- Softens the stop of an air cylinder's piston against the end cover.
- Datum: the piston's end face, 24.5 mm across. From it stands a hub 12 mm in diameter and 1.8 mm high, with a 16 mm washer clamped on top.
- The cover's stop face is a flat ring from 17.6 to 24.6 mm in diameter. Washer and nut pass into the recess inside it.
- The tube's bore is 25 mm.
- Load at the stop: up to 780 N, five times a minute.
- The piston must start back with its full force. Air arrives through the recess, and the piston's area is 491 mm².
- 0 to 50 °C, greased air space; 6,000 a year.

A flat ring on the hub does the job: 12 mm inside, 23.5 mm outside and 2 mm thick. The washer sits 1.8 mm up, so it squeezes the inner edge by 0.2 mm and holds the ring without glue.

If the ring sealed against the cover, air would press only on the 17.6 mm recess, 243 of 491 mm², and the piston would start at half force. Four grooves, 2 mm wide and 0.5 mm deep, run outward across the striking face and let the air past.

Between the grooves about 167 mm² touches the cover, so 780 N gives 4.7 MPa, which suits urethane. At 6,000 a year injection moulding makes ring and grooves in one shot, parted at the flat back.

CAD program (CadQuery, mm):

```python
"""Damper. Urethane buffer with air channels across the face that strikes the cover."""

import cadquery as cq

HUB_D = 12
DAMPER_D, DAMPER_T = 23.5, 2
VENTS, VENT_W, VENT_DEPTH = 4, 2, 0.5  # let the air reach the whole piston at a stroke end

damper = (
    cq.Workplane("XY")
    .circle(DAMPER_D / 2)
    .circle(HUB_D / 2)
    .extrude(DAMPER_T)
    .faces(">Z")
    .workplane(origin=(0, 0, DAMPER_T))
    .polarArray((DAMPER_D + HUB_D) / 4, 45, 360, VENTS)
    .rect(DAMPER_D - HUB_D, VENT_W)
    .cutBlind(-VENT_DEPTH)
)

result = damper
```
